Eleven leads enter a drone's electronics tray through a slot in its rim, under a lid with a foam seal. The slot has to be closed round them.

- The slot is 68 mm wide and 8 mm deep, open at the top, in an aluminium wall 2.4 mm thick. Its lower corners are rounded at 2 mm.
- Leads: one supply pair (two 2.9 mm wires side by side, 5.8 mm across), six of 3.8 mm and four aerial leads of 1.37 mm. They run straight through the wall. Two aerial leads come from each side of the craft.
- Plugs are already fitted at both ends, so no lead can be threaded through a hole.
- The lid's foam presses on the top, flush with the rim.
- Hose water and spray outside; vibration in flight.
- Two identical pieces fill each slot, one from below and one from above: 8,000 a year.

Since the plugs are already on, the seal must open along the leads. Each piece fills half of the slot's depth, 4 mm, and has half-round grooves in its meeting face. The leads are laid in the lower piece with silicone, then the upper one closes over them.

The groove pattern is symmetrical: the supply pair in the middle, three 3.8 mm leads on each side, then two aerial leads at each end. Turned over, a piece matches its twin, so one mould serves both. At least 1.2 mm of rubber stays between neighbouring grooves, and 1.1 mm under the largest. The supply pair takes up only half of its round hole, so both of its grooves are filled with silicone before the pieces close.

EPDM suits water and weather. The piece is compression-moulded, 68.3 mm long at its meeting face for a light squeeze in the slot, and 8 mm thick, so that it supports each lead beyond the thin wall. Its 2° draft leaves only 0.16 mm of squeeze where its rounded corners begin, less than a moulding's tolerance, so both pieces are bedded in the slot with silicone too.

The two corners away from the meeting face are rounded at 2 mm, like the slot's lower ones; square corners would foul those by 0.8 mm. As one mould serves both, the upper piece has them too, and leaves a notch up to 2 mm wide and deep at each end of the rim. Both notches are filled with silicone, wiped level with the rim and left to cure before the lid goes on, so that the foam has no gap to bridge.

The part in build123d (millimetres):

```python
"""Cable comb. One of two like halves; the leads are bedded in its grooves with silicone."""

from build123d import *

BUS_D = 3.8
COAX_D = 1.37
TAP_PAIR_D = 5.8
COMB_W, COMB_T, COMB_H = 68, 8, 4
SLOT_R = 2  # the slot's lower corners
COMB_WAYS = {"supply": (0, TAP_PAIR_D), "packs": (-6.2, BUS_D), "spray": (6.2, BUS_D), "front left": (-11.2, BUS_D), "front right": (11.2, BUS_D), "rear left": (-16.2, BUS_D), "rear right": (16.2, BUS_D),
             "rear left antenna": (-26, COAX_D), "rear right antenna": (26, COAX_D), "front left antenna": (-30, COAX_D), "front right antenna": (30, COAX_D)}


def plan(points, r=0):
    """A polygon in XY; r rounds all its corners."""
    if sum(a[0] * b[1] - a[1] * b[0] for a, b in zip(points, [*points[1:], points[0]])) < 0:
        points = points[::-1]
    face = Face(Wire.make_polygon(points))
    return face.fillet_2d(r, face.vertices()) if r else face


def oblong(x0, x1, y0, y1, r=0):
    return plan([(x0, y0), (x1, y0), (x1, y1), (x0, y1)], r)


def centred(length, width, r=0, x=0, y=0):
    return oblong(x - length / 2, x + length / 2, y - width / 2, y + width / 2, r)


def prism(sketch, z0, z1, draft=0, edge=0):
    """The sketch extruded from z0 to z1, narrowing by the draft; edge rounds its far end."""
    way = Vector(0, 0, abs(z1 - z0))
    solid = Solid.extrude_taper(sketch, way, draft) if draft else Solid.extrude(sketch, way)
    solid = solid.solid()
    if edge:
        solid = solid.fillet(edge, solid.faces().sort_by(Axis.Z)[-1].edges())
    return Pos(0, 0, z0) * (solid.mirror(Plane.XY) if z1 < z0 else solid)


def rod(d, start, way, length):
    return Solid.make_cylinder(d / 2, length, Plane(start, z_dir=way))


def cut(*solids):
    add(list(solids), mode=Mode.SUBTRACT)


AFT = (0, 1, 0)

with BuildPart() as comb:
    add(prism(centred(COMB_W + 0.3, COMB_T), 0, -COMB_H, 2))
    fillet([e for e in comb.faces().sort_by(Axis.Z)[0].edges() if abs(e.center().X) > 1], SLOT_R)  # only at its two ends
    cut(*(rod(d, (x, -COMB_T, 0), AFT, 2 * COMB_T) for x, d in COMB_WAYS.values()))

result = comb.part
```
